This part stands between a log lifter's head and its foot.
- Datum: the underside of the head's socket, on the leg's centreline.
- Above, it slides into a steel channel with 12.7 mm between its side walls, which reach 48 mm down. The front wall is 16.5 mm ahead of the centreline and the back is open.
- Two M10 bolts cross the channel 14 and 37 mm down. The owner takes the leg out with spanners.
- Below, it carries a crosswise steel tube, 32 mm across, centred 192 mm down and fixed for good.
- Loads at the tube: 1050 N rearwards; or 1.2 kN upwards at one end, 122 mm to the side.
- Painted faces gain 80 micrometres each. Wet soil.
- 4,000 a year.

A flat bar shape, 25 mm wide, cut from 12 mm plate, fills the channel with 0.7 mm to spare, or 0.4 mm after painting. Ordinary hot-rolled plate may come up to 0.9 mm too thick, and such a leg wouldn't go in, so the plate is to be ordered at 12.3 mm at most.

The sideways case decides the steel. 1.2 kN x 122 mm is 146 Nm, which gives 244 MPa in the full section. At the lower hole the channel's walls have taken up about a quarter of it, but only 14.5 mm of width remains, and the stress is about 320 MPa. S235 would bend; S355 holds, with about a tenth in hand. Rearwards the bar stands on its strong side: 1050 N x 155 mm gives about 140 MPa at the same hole.

The profile is laser-cut. The top has 2 mm chamfers as a lead-in and stops 0.8 mm short of the socket. The bottom has a saddle 4 mm deep that fits the tube and closes the gap for the weld. The 10.5 mm holes are drilled in a jig, so that they meet those of the channel.

The part in OpenSCAD (millimetres):

```openscad
// Leg.

$fn = 96;

BOLT_HOLE = 10.5;
STAND_H = 192;
LEG_W = 25;
LEG_T = 12;
SADDLE_DEPTH = 4;  // the saddle closes the weld gap on the foot
LEG_TOP = 0.8;  // room between the leg's end and the socket
LEG_LEAD = 2;  // the leg's lead-in
STAND_BOLTS = [14, 37];  // these and STAND_H count down from the socket's underside
FOOT_D = 32;

leg_length = STAND_H - LEG_TOP - FOOT_D / 2 + SADDLE_DEPTH;

module foot() {
    translate([0, -STAND_H])
        circle(d = FOOT_D);
}

module blank() {
    translate([0, -LEG_TOP - leg_length])
        polygon([
            [-LEG_W / 2, 0],
            [LEG_W / 2, 0],
            [LEG_W / 2, leg_length - LEG_LEAD],
            [LEG_W / 2 - LEG_LEAD, leg_length],
            [-LEG_W / 2 + LEG_LEAD, leg_length],
            [-LEG_W / 2, leg_length - LEG_LEAD]
        ]);
}

module leg() {
    linear_extrude(height = LEG_T, center = true)
        difference() {
            blank();
            foot();
            for (down = STAND_BOLTS)
                translate([0, -down])
                    circle(d = BOLT_HOLE);
        }
}

leg();
```
